Please design the tab that carries a disc brake on the left blade of a bicycle fork.

The blade is 25CrMo4 steel tube. Measured up its axis from the wheel axle, it grows from 18 mm diameter with a 2.5 mm wall at 24 mm to 31.8 mm with a 1.6 mm wall at 305 mm. The axis runs 55 mm from the wheel's midplane.

The brake's adapter bolts to the tab's wheel side, 54 mm from the midplane, with two M6 screws. Their centres are 34.5 mm behind the blade's axis and 35.8 mm up, and 20.5 mm behind and 84.9 mm up.

A hard stop puts 600 N on a tyre of 345 mm radius: 207 N·m through the tab, plus 300 N at this blade's foot. The fork sees rain and salt and is painted as a whole. We need 20,000 a year.

The blade is the weak member here, so the tab's shape is drawn for the blade. If it ended just above the upper screw, at 92 mm, the whole moment would enter a tube 21.3 mm across: (207,000 + 300 x 92)/589 = 398 MPa. I run a long tail up the back of the blade to 190 mm, where the tube is 26.1 mm across, and the same sum gives 314 MPa. The tail narrows to 3 mm at its top, so its stiffness fades out and does not stop at a step.

S355 plate, 5 mm thick, welds readily to the blade and is cut by laser, with nitrogen so that the edges come clean for weld and paint. A blanking die would not do: the tail is narrower than the plate is thick over its top 26 mm and would twist, and the 3.1 mm of steel under the lower hole would bulge. The front edge follows the blade's taper, so the weld gap stays even. The two holes are 6.2 mm, wider than the plate is thick, so the laser cuts them in the same run.

The part in FreeCAD (millimetres):

```python
"""Brake tab: x runs forward from the blade's axis, y up it from the wheel axle, z toward the wheel from mid-plate, 56.5 from the wheel's midplane."""

import FreeCAD as App
import Part
from FreeCAD import Vector
from math import acos, atan2, cos, degrees, radians, sin, tan

HEAD_ANGLE = 70.5
RAKE = 43
FORK_LENGTH = 402
CROWN_DROP = 20
BLADE_D, BLADE_TIP_D, BLADE_TIP, BLADE_TOP = 31.8, 18, 24, 305
TAB_T = 5
TAB_TOP = 190
IS_PITCH = 51
FRONT_IS = (43, -25)
FRONT_TAB_ANGLE = 190
FORK_LEAN = HEAD_ANGLE - degrees(atan2(RAKE, FORK_LENGTH - CROWN_DROP))


def corner_arcs(corners, z):
    """For each corner (x, y, radius): where its arc begins, its middle, and where it ends."""
    points = [Vector(x, y, z) for x, y, _ in corners]
    for i, (p, (_, _, r)) in enumerate(zip(points, corners)):
        a, b = (points[i - 1] - p).normalize(), (points[(i + 1) % len(points)] - p).normalize()
        half = acos(a.dot(b)) / 2
        yield p + a * (r / tan(half)), p + (a + b).normalize() * (r / sin(half) - r), p + b * (r / tan(half))


def outline(corners, z):
    """A closed wire with straight sides and rounded corners."""
    arcs = list(corner_arcs(corners, z))
    edges = []
    for i, (start, middle, end) in enumerate(arcs):
        edges.append(Part.Arc(start, middle, end).toShape())
        edges.append(Part.LineSegment(end, arcs[(i + 1) % len(arcs)][0]).toShape())
    return Part.Wire(edges)


def rotated(corners, angle):
    c, s = cos(radians(angle)), sin(radians(angle))
    return [(x * c - y * s, x * s + y * c, r) for x, y, r in corners]


def tab_holes(first, angle):
    """The two holes (x, y, diameter) of an IS brake tab."""
    return rotated([(first[0], first[1] - k * IS_PITCH, 6.2) for k in (0, 1)], angle)


def on_blade(v, off=0, rounding=0):
    return -off - BLADE_TIP_D / 2 - (BLADE_D - BLADE_TIP_D) / 2 * (v - BLADE_TIP) / (BLADE_TOP - BLADE_TIP), v, rounding


edge = [on_blade(BLADE_TIP + 4, 0, 1), on_blade(TAB_TOP, 0, 1), on_blade(TAB_TOP, 3, 1.5), on_blade(112, 9, 80),
        *rotated([(FRONT_IS[0] + 7.5, y, 7) for y in (-81, -17)], FRONT_TAB_ANGLE - 90 + FORK_LEAN)]
holes = tab_holes(FRONT_IS, FRONT_TAB_ANGLE - 90 + FORK_LEAN)

piece = Part.Face(outline(edge, -TAB_T / 2)).extrude(Vector(0, 0, TAB_T))
for x, y, d in holes:
    piece = piece.cut(Part.makeCylinder(d / 2, TAB_T, Vector(x, y, -TAB_T / 2)))

result = piece
Part.show(result)
```
